What's needed: the fixed axle of a rocker in a warehouse robot's suspension, 600 a year.

It passes through two 8 mm steel plates with 20 mm reamed holes, 86 mm apart face to face. Between them a hub turns on it, 2 degrees each way, in two bronze bushes of 20 mm bore and 20 mm length, each starting 0.5 mm from a plate. The inner plate carries up to 5.5 kN.

It goes in from outside and must come out again for service. A 4 mm keeper plate, screwed to the outer plate's outer face, has a straight edge 7.3 mm from the pin's axis; it has to stop the pin from sliding. Beyond the outer plate there are 11 mm to the body shell. The place is dirty and sometimes wet, and greasing can't be relied on.

The worst bending is at the inner bush. Its middle is 14.5 mm from the middle of the plate, so 5.5 kN makes 80 N m, or about 100 MPa in a 20 mm pin. Strength is easy; wear with little grease is the harder part. I choose 42CrMo4, turned, induction hardened where the bushes run, then ground to 19.96 so that it slides in by hand.

A groove down to 14 mm diameter takes the keeper. It begins at the outer plate's outer face and is 4.2 wide for the 4 mm plate, with 0.3 between its floor and the keeper's edge. It lies outside both supports, so it weakens nothing that bends. A round groove lets the pin go in at any angle. It stops sliding but does not lock rotation, which only friction in the plates resists; I accept that for swings of 2 degrees.

The pin is 112 long, with 2 mm past the inner plate and 8 past the outer. Chamfers of 1 mm help it through the bushes.

The part in CadQuery (millimetres):

```python
"""Pivot pin."""

import cadquery as cq

BEAM_Y = 276
BEAM_T = 8
PIN_D = 20
PIN_PLAY = 0.04
LUG_Y = 370
KEEPER_T = 4
PIN_GROOVE_D = 14

PIN_GRIP = LUG_Y + BEAM_T - BEAM_Y + 2  # from the pin's inner end to its groove
PIN_L = PIN_GRIP + KEEPER_T + 4

groove = (
    cq.Workplane("XY")
    .workplane(offset=PIN_GRIP)
    .circle(PIN_D)
    .circle(PIN_GROOVE_D / 2)
    .extrude(KEEPER_T + 0.2)
)

result = (
    cq.Workplane("XY")
    .circle((PIN_D - PIN_PLAY) / 2)
    .extrude(PIN_L)
    .edges("%CIRCLE")
    .chamfer(1)
    .cut(groove)
)
```
